In a robot's elbow this piece joins the gear's thin steel cup to the output bearing and the arm, and passes up to 56 N m. Heights count from the bearing's gear-side face. The bearing's inner ring has a 35 mm bore, is 15 mm wide and 62 mm across, and has eight M4 threads on a 45 mm circle in its far face; the fixed outer ring begins at 68 mm diameter in the same plane. The cup's hub ends at -0.2 mm and has a 16 mm bore, 4.3 mm deep, and eight holes for M5 screws on a 24 mm circle. The arm has a 58 mm recess, 2 mm deep with its floor at 19 mm, holes to suit the M4 threads, and a hole for a 4 mm pin on the same circle, midway between two screws. Grease must not pass through the bearing's bore. The yearly need is 1,000.

Cup, bearing and arm must run true to one axis, so three pilots are turned in one chucking from C45: 15.98 mm for the cup, 35.01 mm as a light press fit in the bearing, and 57.96 mm for the arm. The piece is then drilled, tapped and blackened.

Eight M5 threads, 10.5 mm deep, hold the cup. At 56 N m each screw must pass 56 / 0.012 / 8 = 580 N by friction, and about 9 kN of preload carries 900 N even in grease, at a friction of 0.1. The 4 mm rim is clamped between arm and inner ring by the M4 screws, which pass through it. A pressed-in pin sets the arm's angle.

A groove 2 mm wide and 1.2 mm deep round the spigot takes an O-ring, which keeps the grease in. It leaves 1.8 mm of steel outside the M5 threads.

The flat rim is 58 mm across, so it stays on the inner ring and clears the fixed outer ring by 5 mm.

The model, in OpenSCAD:

```openscad
// J2 output flange. z counts from the gear unit's motor face; the bearing's gear-side face, the brief's datum, is at z = 48.

$fn = 96;
eps = 0.3;

tap_run_out = 3;        // pitches drilled beyond a blind thread
drill_point = tan(31);  // length of a 118 degree point for each mm of radius
fit = 0.04;             // clearance of a pilot, off the shaft
gear_fit = 0.02;        // that of the pilots which centre a strain wave set
pin_d = 4;
tight = 0.02;           // interference of a press fit
lead_in = 0.5;

// Strain wave set, size 20
spline_w = 7.5;
cup_l = 21.3;
boss_bore = 16;
boss_bolts = 24;
cup_screw = 5;
cup_screw_pitch = 0.8;  // ISO metric coarse
cup_thread_l = 10.5;
bearing_bore = 35;
inner_bolts = 45;
screw_clear = 4.5;      // M4, ISO 273 medium
bearing_z = 48;
output_d = 58;

spline_z = 19;
bearing_w = 15;
output_t = 4;
gear_screws = 8;
gear_screw_start = 22.5;
groove_w = 2;
groove_deep = 1.2;

output_z = bearing_z + bearing_w + output_t;
cup_z = spline_z + spline_w + cup_l;
low = cup_z - 4;

module bolt_circle(d, count, z, start = 0) {
    for (k = [0 : count - 1])
        rotate([0, 0, start + 360 * k / count])
            translate([d / 2, 0, z])
                children();
}

// A blind tapped hole, upward from its mouth. The thread is plain, at its major diameter.
module tapped_hole(d, pitch, depth) {
    core = (d - pitch) / 2;
    deep = depth + tap_run_out * pitch;
    rotate_extrude()
        polygon([
            [0, -eps], [d / 2, -eps], [d / 2, depth],
            [core, depth], [core, deep], [0, deep + core * drill_point]
        ]);
}

module through_hole(d, depth) {
    translate([0, 0, -eps])
        cylinder(d = d, h = depth + 2 * eps);
}

module flange_body() {
    spigot_r = (boss_bore - gear_fit) / 2;
    bearing_r = (bearing_bore + tight / 2) / 2;  // k5 in the bearing
    output_r = (output_d - fit) / 2;
    rotate_extrude()
        polygon([
            [0, low],
            [spigot_r - lead_in, low],
            [spigot_r, low + lead_in],
            [spigot_r, cup_z],
            [bearing_r - lead_in, cup_z],
            [bearing_r, cup_z + lead_in],
            [bearing_r, output_z - output_t],
            [output_r, output_z - output_t],
            [output_r, output_z - lead_in],
            [output_r - lead_in, output_z],
            [0, output_z]
        ]);
}

// The O-ring groove that seals the output flange in the bearing's bore.
module spigot_groove() {
    translate([0, 0, bearing_z + bearing_w / 2 - groove_w / 2])
        rotate_extrude()
            translate([bearing_bore / 2 - groove_deep, 0])
                square([(output_d - bearing_bore) / 2 + groove_deep, groove_w]);
}

difference() {
    flange_body();

    bolt_circle(boss_bolts, gear_screws, cup_z)
        tapped_hole(cup_screw, cup_screw_pitch, cup_thread_l);

    bolt_circle(inner_bolts, gear_screws, output_z - output_t)
        through_hole(screw_clear, output_t);

    // Where a dowel clocks the arm on the output flange.
    bolt_circle(inner_bolts, 1, output_z - output_t, gear_screw_start)
        through_hole(pin_d - tight, output_t);

    spigot_groove();
}
```
